A spray pump is driven through a closed wall: a magnet ring outside turns one inside, and this part is the wall. Along the pump's axis, the housing's face is at z = 22 mm, with a 50 mm bore and a 1.5 mm deep recess for a 50 x 2 mm O-ring round it. The inner magnet is 24 mm across and ends at z = 39. The outer one has a 31.4 mm bore from z = 26.5 and a floor at 47.5. The part also holds the end of a fixed 4 mm ceramic spindle, which reaches z = 44.5. The motor's bracket sits on its far side, and four screws at (±30, ±15) pass through both. Liquid pressure reaches 2.5 bar, with pesticides and fertiliser. 60,000 are needed a year.

The wall must be thin, tight and non-metallic, since spinning magnets would heat a metal one. PBT-GF30 takes up little water, so the gaps stay true.

Only 3.7 mm lies between the magnets. A 1.6 mm wall leaves about 1 mm of running gap on each side. At 2.5 bar its hoop stress is 0.25 x 13.2 / 1.6 = 2 MPa. The flat end, also 1.6 mm thick, is loaded harder: taken as a plate that only rests on its rim, it bends at 1.24 x 0.25 x (12.9 / 1.6)² = 20 MPa. PBT-GF30 breaks at over 100 MPa, so moulding and gaps set the thickness, not strength.

A boss in the closed end holds the spindle over 5 mm in a 4.04 mm bore and stops 0.5 mm short of the magnet. The cup and its 3 mm flange are one piece, so the O-ring is the only seal. A rim 2.5 mm deep enters the housing's bore with 0.1 mm of play and centres the spindle. The flange squeezes the O-ring from 2 to 1.5 mm. The mould parts under the flange, and the can tapers slightly for release.

CAD program (CadQuery, mm):

```python
"""Pump cup. The closed wall between the two magnets; it holds the far end of the impeller's spindle."""

import cadquery as cq

TAPPING_CLEAR = 3.9
VOLUTE_R = 25
VOLUTE_WALL = 4
VOLUTE_TOP = 22
PUMP_SCREWS = [(x, y) for x in (-30, 30) for y in (-15, 15)]
CUP_FLANGE, CAN_R, CAN_TOP = 3, 14.5, 46
SPINDLE_D = 4
SPINDLE_TOP = 44.5


def level(z):
    return cq.Workplane("XY", origin=(0, 0, z))


def turned(profile):
    """Revolves (radius, z) corners about the upright axis."""
    return cq.Workplane("XZ").polyline(profile).close().revolve(360, (0, 0), (0, 1))


def pump_flange(z):
    disc = level(z).circle(VOLUTE_R + VOLUTE_WALL).extrude(CUP_FLANGE, taper=2)
    return (
        level(z)
        .placeSketch(cq.Sketch().rect(70, 41).vertices().fillet(5))
        .extrude(CUP_FLANGE, taper=2)
        .union(disc)
        .cut(level(z).pushPoints(PUMP_SCREWS).circle(TAPPING_CLEAR / 2).extrude(CUP_FLANGE))
    )


can = turned(
    [(0, VOLUTE_TOP + 1), (CAN_R + 0.3, VOLUTE_TOP + 1), (CAN_R, CAN_TOP), (0, CAN_TOP)]
).faces(">Z").edges().fillet(1.5)

spigot = level(VOLUTE_TOP - 2.5).circle(VOLUTE_R - 0.1).circle(VOLUTE_R - 2).extrude(2.5)

bore = turned(
    [
        (0, VOLUTE_TOP),
        (CAN_R - 1.3, VOLUTE_TOP),
        (CAN_R - 1.6, CAN_TOP - 1.6),
        (4.2, CAN_TOP - 1.6),
        (4, CAN_TOP - 6.5),
        (SPINDLE_D / 2 + 0.02, CAN_TOP - 6.5),
        (SPINDLE_D / 2 + 0.02, SPINDLE_TOP),
        (0, SPINDLE_TOP),
    ]
)

result = pump_flange(VOLUTE_TOP).union(can).union(spigot).cut(bore)
```
